A camera arm's forearm is a 10 mm steel rod that ends in a friction joint on either side, and this part makes the forearm's half of both joints. At each, an M6 bolt squeezes it with 2,000 N against a 1 mm disc and a mating tongue 22 mm round and 8 mm thick, all within 17 mm of width. One joint is stopped from outside at ±90°; in the other a 4 mm pin, 7.3 mm from the axis, reaches 3.5 mm past the disc into this part and has to be stopped at ±90° against 4 Nm. The rod is held by a 4 mm spring pin 16 mm long. Needed: 80 a year, for daily use in a clinic.

One piece for both ends halves the set-ups, so I give it everything that either joint needs, and the first joint simply leaves the stop slot unused.

The tongue is a disc of 22 mm, milled down to 8 mm so that it and its mate fill 17 mm with the 1 mm disc between. An arc slot, 4.4 mm wide and 4 mm deep, lets the pin travel half a turn. At its end the pin presses with 4 / 0.0073 = 550 N on 4 × 3.5 mm, or 39 MPa. The slot leaves only 1.5 mm of rim outside it, one reason for 7075-T6.

Toward the rod the body is 17 mm square and ends 36 mm from the axis. Its socket is 18 mm deep, with a cross hole for the spring pin, and 5 mm of solid metal remain between socket and lap. Radii of 6 mm blend disc and body.

The model, in CadQuery:

```python
"""Link end."""

from math import cos, radians, sin

import cadquery as cq

SLOT_PLAY = 0.2  # a side, round each stop pin
LEAD_IN = 0.6

BEND_RANGE = 90
SLIM_ROD = 10
SOCKET = 18
LINK_W, LINK_L, DISC_D, DISC_T, DISC_STOP_R = 17, 36, 22, 1, 7.3
WRIST_PIN = (4, 12)
ROD_PIN = (4, 16)
LAP_BORE = 6.1
LAP_SLOT = 4
link_socket = cq.Workplane("YZ", origin=(LINK_L, 0, 0))
link_pin = cq.Workplane("XY", origin=(LINK_L - SOCKET / 2, 0, ROD_PIN[1] / 2 + 1))
PIN_WAY = ROD_PIN[1] + 2


def polar(radius, angle):
    """A point at an angle in radians."""
    return (radius * cos(angle), radius * sin(angle))


def stop_slot(body, plane, radius, pin, middle, sweep, depth):
    """The arc slot in which a stop pin turns through sweep degrees."""
    middle = radians(middle)
    half_arc = radians(sweep) / 2 - SLOT_PLAY / radius
    start, end = middle - half_arc, middle + half_arc
    outer = radius + pin / 2 + SLOT_PLAY
    inner = radius - pin / 2 - SLOT_PLAY
    return (
        body.copyWorkplane(plane)
        .moveTo(*polar(outer, start))
        .threePointArc(polar(outer, middle), polar(outer, end))
        .tangentArcPoint(polar(inner, end), relative=False)
        .threePointArc(polar(inner, middle), polar(inner, start))
        .tangentArcPoint(polar(outer, start), relative=False)
        .close()
        .cutBlind(depth)
    )


def lap_joint(body, clear_to):
    """Halves a joint's disc: the half on the +Y side of the friction disc goes, as far as x = clear_to."""
    return body.cut(
        cq.Workplane("XY", origin=(0, -DISC_T / 2, 0))
        .box(2 * clear_to, LINK_W, 4 * DISC_D, centered=(True, False, True))
    )


link = (
    cq.Workplane("XZ")
    .circle(DISC_D / 2)
    .extrude(LINK_W / 2, both=True)
    .union(cq.Workplane("XY").box(LINK_L, LINK_W, LINK_W, centered=(False, True, True)))
    .edges("|Y")
    .edges("<X")
    .fillet(6)
)
link = lap_joint(link, 13)
link = link.copyWorkplane(cq.Workplane("XZ", origin=(0, -LINK_W / 2, 0))).hole(LAP_BORE, LINK_W / 2)
link = stop_slot(
    link,
    cq.Workplane("XZ", origin=(0, -DISC_T / 2, 0)),
    DISC_STOP_R,
    WRIST_PIN[0],
    180,
    2 * BEND_RANGE,
    LAP_SLOT,
)
link = link.copyWorkplane(link_socket).cskHole(SLIM_ROD, SLIM_ROD + 2 * LEAD_IN, 90, SOCKET)
link = link.copyWorkplane(link_pin).hole(ROD_PIN[0], PIN_WAY)

result = link
```
